A piston slides in a 42 mm aluminium bore, with an 8 mm keyway above and below and two 5 mm air channels in each side, 11 mm above and below the middle, and needs a bearing surface round it that also keeps grease where it belongs.

The piston has a groove 30.2 mm wide with a floor 38.95 mm across. Take the groove's front edge as datum. A 4 mm set screw stands up from the floor at 18.1 or 24.1 mm; the fitter picks which. Exactly opposite, at 7.1 mm, a 3 mm grease passage opens in the floor. For greasing, the piston is parked with that passage under a port in the side of the bore, midway between two channels, and grease has to cross without spreading into the 0.5 mm gap round the piston.

The part must go on over the piston's 41 mm rim. Side load is 200 N; sliding speed is up to 0.35 m/s over 100 mm, for 3 million cycles. 1,000 a year.

The band has to spring open over the rim, close again and slide with little grease, which acetal does. It is turned as a ring, drilled and then slit.

Outside it is 41.95 mm, 0.05 mm under the bore, and its 1.5 mm wall fills the groove. At 30 mm wide it has 0.2 mm of end play. It has least to bear on at the slit's side, where the slit and two air channels take 15 mm off the 42, and there it carries 200 / (27 x 30) = 0.25 MPa.

The slit is 5 mm wide and runs the full length, so the set screw stands in it at either position and stops the band turning. That keeps the grease hole opposite over its passage. The hole is 4 mm, which allows for the 0.5 mm the band can shift each way.

There are two such holes, 7 mm from each end, so the band can't be fitted the wrong way round. The solid band about the hole closes the gap to the bore while grease goes in.

CAD program (build123d, mm):

```python
"""Guide band. z = 0 is its front end, 0.1 mm behind the groove's front edge when the end play is shared equally."""

from math import cos, radians, sin
from build123d import *

STROKE = 100
OVERTRAVEL = 4  # from each end of the stroke to its buffer; stopping from 0.35 m/s at 20 m/s2 takes 3.1
FRONT_CAP_L = 30
PROFILE_L = 183
EDGE = 0.3
BORE_D = 42
NIPPLE_AT = 128
SPIGOT_L = 4
BUFFER_L = 4
BUFFER_SINK = 2
BAND_D = BORE_D - 0.05
BAND_T, BAND_W, BAND_LAND, BAND_GAP, BAND_HOLE_D = 1.5, 30, 2, 5, 4  # BAND_LAND is the piston's rim behind the groove
BUFFER_REACH = SPIGOT_L - BUFFER_SINK + BUFFER_L
TRAVEL = STROKE + 2 * OVERTRAVEL
PISTON_L = PROFILE_L - 2 * BUFFER_REACH - TRAVEL
GREASE_AT = NIPPLE_AT - (FRONT_CAP_L + BUFFER_REACH + TRAVEL / 2)
BAND_AT = PISTON_L - BAND_LAND - BAND_W
BAND_HOLES_AT = (GREASE_AT - BAND_AT, BAND_AT + BAND_W - GREASE_AT)


def half_section(*corners):
    """Half of a round piece's section from (diameter, z) corners; a third number is a chamfer, or if negative a radius."""
    with BuildSketch() as section:
        Polygon(*[(d / 2, z) for d, z, *_ in corners], align=None)
        for d, z, *size in corners:
            if size:
                (chamfer if size[0] > 0 else fillet)(section.vertices().sort_by_distance((d / 2, z))[0], abs(size[0]))
    return Plane.XZ * section.sketch


def side_plane(angle, radius, z):
    """A plane that looks outward at that angle round the axis; its x runs along the axis."""
    out = Vector(cos(radians(angle)), sin(radians(angle)))
    return Plane(out * radius + Vector(0, 0, z), x_dir=(0, 0, 1), z_dir=out)


bore = BAND_D - 2 * BAND_T
with BuildPart() as band:
    revolve(half_section((bore, 0), (BAND_D, 0, EDGE), (BAND_D, BAND_W, EDGE), (bore, BAND_W)), Axis.Z)
    # the piston's set screw stands in the slit, which keeps the grease hole under the nipple
    with Locations(side_plane(0, BAND_D / 2, BAND_W / 2)):
        Box(2 * BAND_W, BAND_GAP, 4 * BAND_T, mode=Mode.SUBTRACT)
    # two grease holes, so that it fits either way round
    with Locations(*[side_plane(180, BAND_D / 2, z) for z in BAND_HOLES_AT]):
        Hole(BAND_HOLE_D / 2, 2 * BAND_T)

result = band.part
```
